The leg's receiver swivels on this part while the clinic aligns a prosthetic foot, and is then clamped hard onto it by four set screws. Its seat is a hollow sphere of 25 mm radius.

Take the top of the titanium mount's collar as datum. The collar is 26.85 mm in diameter, and ends 9.5 mm down at a shoulder 34 mm across, with a fillet of 0.5 mm radius in the corner. All clamping force has to go into that shoulder. A thin plastic shell, 39.8 mm across, begins 6.2 mm down, with a bore of 34.3 mm; it must not be loaded. The ring's top should be flush with the collar.

Expect sweat, rain and repeated realignment over years. The part is bonded on with retaining compound. 3,000 a year are needed.

Sliding under pressure against a receiver, in sweat, asks for a smooth face that does not rust and galls less readily than bare titanium. Stainless steel 316, turned from hollow bar in two chuckings and polished, is chosen for that. It can still gall, above all against a stainless receiver, so the clinic takes the weight off the foot and eases the screws before it swivels the receiver.

The upper part is a dome 6 mm high, cut to the 25 mm sphere and 39.6 mm across at its rim, so it does not overhang the shell. Below it a foot of 34 mm diameter goes down another 3.5 mm through the shell's bore to the shoulder. Total height is then 9.5 mm: the top comes flush, the rim stays 0.2 mm clear of the plastic, and the load passes through a solid wall 3.5 mm thick.

The bore is 27 mm, which leaves 0.15 mm on the diameter for retaining compound. A 0.5 mm chamfer on the foot's edges leads the ring on and clears the fillet at the shoulder.

The model, in OpenSCAD:

```openscad
// Dome ring.

$fn = 180;

COLLAR_DIA = 27;
DOME_SPHERE = 25;
DOME_HEIGHT = 6;
DOME_DIA = 39.6;
SPIGOT_LENGTH = 3.5;  // of the ring's foot
LEAD_IN = 0.5;
EDGE_BREAK = 0.3;
STEM_DIA = 34;
ARC_STEPS = 24;

// Height of the sphere's centre over z = 0, the underside of the dome's rim. It is negative: the centre lies below.
dome_centre = DOME_HEIGHT - sqrt(pow(DOME_SPHERE, 2) - pow(COLLAR_DIA / 2 + EDGE_BREAK, 2));

// The dome's arc, from the rim up to the flat around the collar.
function dome_arc() =
    let (
        start = acos(DOME_DIA / 2 / DOME_SPHERE),
        end = acos((COLLAR_DIA / 2 + EDGE_BREAK) / DOME_SPHERE)
    )
    [for (i = [0 : ARC_STEPS])
        let (a = start + (end - start) * i / ARC_STEPS)
        [DOME_SPHERE * cos(a), dome_centre + DOME_SPHERE * sin(a)]];

// The polished seat on which the leg's receiver swivels and clamps.
//
// z = 0 is the underside of the dome's rim, 6 mm below the collar's top.
module dome_ring() {
    rotate_extrude()
        polygon(concat(
            [
                [COLLAR_DIA / 2, -SPIGOT_LENGTH + LEAD_IN],
                [COLLAR_DIA / 2 + LEAD_IN, -SPIGOT_LENGTH],
                [STEM_DIA / 2 - LEAD_IN, -SPIGOT_LENGTH],
                [STEM_DIA / 2, -SPIGOT_LENGTH + LEAD_IN],
                [STEM_DIA / 2, 0],
                [DOME_DIA / 2, 0]
            ],
            dome_arc(),
            [[COLLAR_DIA / 2, DOME_HEIGHT]]
        ));
}

dome_ring();
```
